Design the sheet for the rotor core of an eight-pole servo motor. Eighty make a 40 mm stack, so we need 800,000 a year.

Datum: the shaft axis. The shaft's seat is 45.06 mm, with a keyway 6 mm wide whose floor lies 19.5 mm from the axis. Peak torque is 47 N m.

The core carries two rows of eight flat-backed magnets, 33 mm wide, 7.1 mm thick in the middle and 2.5 mm at the edges. They lie under a sleeve of 104.4 mm inside diameter, with 0.1 mm for adhesive. The rows must stand 7.5° apart to cancel cogging. We want one kind of sheet, not two.

The stator round it uses as many sheets of electrical steel M400-50A, 0.5 mm thick, with a bore of 106.4 mm. Inertia should come down where it costs nothing.

The stator's bore leaves a 106.4 mm slug that would be scrap. A rotor sheet of 98 mm fits in it with 4.2 mm to spare all round, so it is stamped in the same die from the same M400-50A and needs no strip of its own.

Eight flats lie 45 mm from the axis: 45 + 7.1 + 0.1 = 52.2, the sleeve's inside radius. They are 33.2 mm wide, and the ribs left between them locate the magnets with flanks 1.1 mm high.

The flats stand 3.75° off the key. Turn half the stack over and the two rows stand 7.5° apart, with one sheet.

The key is a tongue 5.9 mm wide in the sheet itself. At peak it bears 47 / 0.02125 = 2,200 N on 2.5 × 40 mm, or 22 MPa, even without help from the shrink fit.

Eight 8 mm holes on a 72 mm circle take about 1.6 kg cm² off the inertia, and are punched in the same die.

The part in FreeCAD (millimetres):

```python
"""Rotor lamination."""

import math
import FreeCAD as App
import Part
from FreeCAD import Vector

TEETH = 12
SHEET = 0.5
POLES = 8
SKEW = 180 / math.lcm(TEETH, POLES)  # the two rows of magnets stand half a cogging period apart, so that their cogging cancels
CORE_D = 98
CORE_BORE = 45
MAGNET_W = 33
MAGNET_AT = 45
MAGNET_PLAY = 0.1
TRIM_D, TRIM_CIRCLE = 8, 72  # holes that set the inertia
KEY_W, KEY_DEPTH, KEY_PLAY = 6, 3, 0.1
KEY_TIP = CORE_BORE / 2 - KEY_DEPTH + 0.5

origin = Vector(0, 0, 0)
axis = Vector(0, 0, 1)

# the bore's seam is turned into the key, so that its wall stays one face
bore = Part.makeCylinder(CORE_BORE / 2, SHEET).rotated(origin, axis, 90)
key_w = KEY_W - KEY_PLAY
key = Part.makeBox(key_w, KEY_DEPTH, SHEET, Vector(-key_w / 2, KEY_TIP, 0))

magnet_w = MAGNET_W + 2 * MAGNET_PLAY
magnet = Part.makeBox(10, magnet_w, SHEET, Vector(MAGNET_AT, -magnet_w / 2, 0))
trim = Part.makeCylinder(TRIM_D / 2, SHEET, Vector(TRIM_CIRCLE / 2, 0, 0))

cuts = [bore.cut(key)]
for i in range(POLES):
    angle = SKEW / 2 + i * 360 / POLES
    cuts.append(magnet.rotated(origin, axis, angle))
    cuts.append(trim.rotated(origin, axis, angle))

lamination = Part.makeCylinder(CORE_D / 2, SHEET).cut(cuts)

result = lamination
Part.show(result)
```
